Three scissor units of a 2,000 kg lift are hinged to the base in one row. This part carries the row on the floor.

Requirements, from the lift's middle and from the inner face of the base's rear tube:
- It lies inside a welded frame of 80 x 40 x 4 mm steel tubes standing on the floor. The end tubes' inner faces are at ±1,460 mm.
- Units stand at 0 and ±990 mm. Each has two pairs of hinge lugs, centred 349 mm to either side of the unit's middle; a pair is 55 mm wide.
- The lugs' feet are 100 mm long and centred 55 mm from the rear tube. They are welded on.
- With the lift down, the hinges pull upward with 14 kN in all, shared by six pairs; an uneven load pulls with up to 5.7 kN on one pair.
- M12 anchors hold it to the concrete.
- Roller tracks join its front edge.
- 30 a year.

The upward pull decides the layout. The two anchor holes lie at ±495 mm, midway between units, and 55 mm from the rear edge. That is the hinge line itself, so the pull does not tip the plate about its anchors. Evenly loaded, each anchor takes 7 kN.

The outermost hinges stand 844 mm beyond an anchor. Their bending there is 2.33 kN x 0.844 m plus 2.33 kN x 0.146 m, or 2.3 kN m. A 200 x 10 mm plate alone would see about 740 MPa beside the anchor hole. The plate is therefore welded to the rear tube, which stands 80 mm high and even by itself would see only about 140 MPa, and to both end tubes. Uneven loads are to be tested.

The shape stays a plain strip of S235, 2,920 x 200 x 10 mm, laser-cut with two 14 mm holes. In front of the lugs' feet 95 mm stay free for the tracks' welds.

The model, in CadQuery:

```python
"""Pivot plate."""

import cadquery as cq

CLEAR = {3: 3.4, 4: 4.5, 5: 5.5, 6: 6.6, 8: 9, 12: 14}
LIFT_X = 100
LIFT_L = 3000
BASE_W = 2050
UNIT_X = [LIFT_X + 990 * k for k in (-1, 0, 1)]
TUBE_W = 40
TRACK_T = 10
PIVOT_PLATE_W = 200
PIVOT_Y = 930

MID_TRACK_X = [(a + b) / 2 for a, b in zip(UNIT_X, UNIT_X[1:])]
PIVOT_PLATE_Y = BASE_W / 2 - TUBE_W - PIVOT_PLATE_W / 2


def make_pivot_plate():
    """Anchored in line with the hinges, which pull upward while the lift is down.
    x = 0 is the lift's middle, the rear tube's inner face is at y = 100, and z = 0 is the floor."""
    return (
        cq.Workplane("XY")
        .rect(LIFT_L - 2 * TUBE_W, PIVOT_PLATE_W)
        .pushPoints([(x - LIFT_X, PIVOT_Y - PIVOT_PLATE_Y) for x in MID_TRACK_X])
        .circle(CLEAR[12] / 2)  # M12 floor anchors
        .extrude(TRACK_T)
    )


result = make_pivot_plate()
```
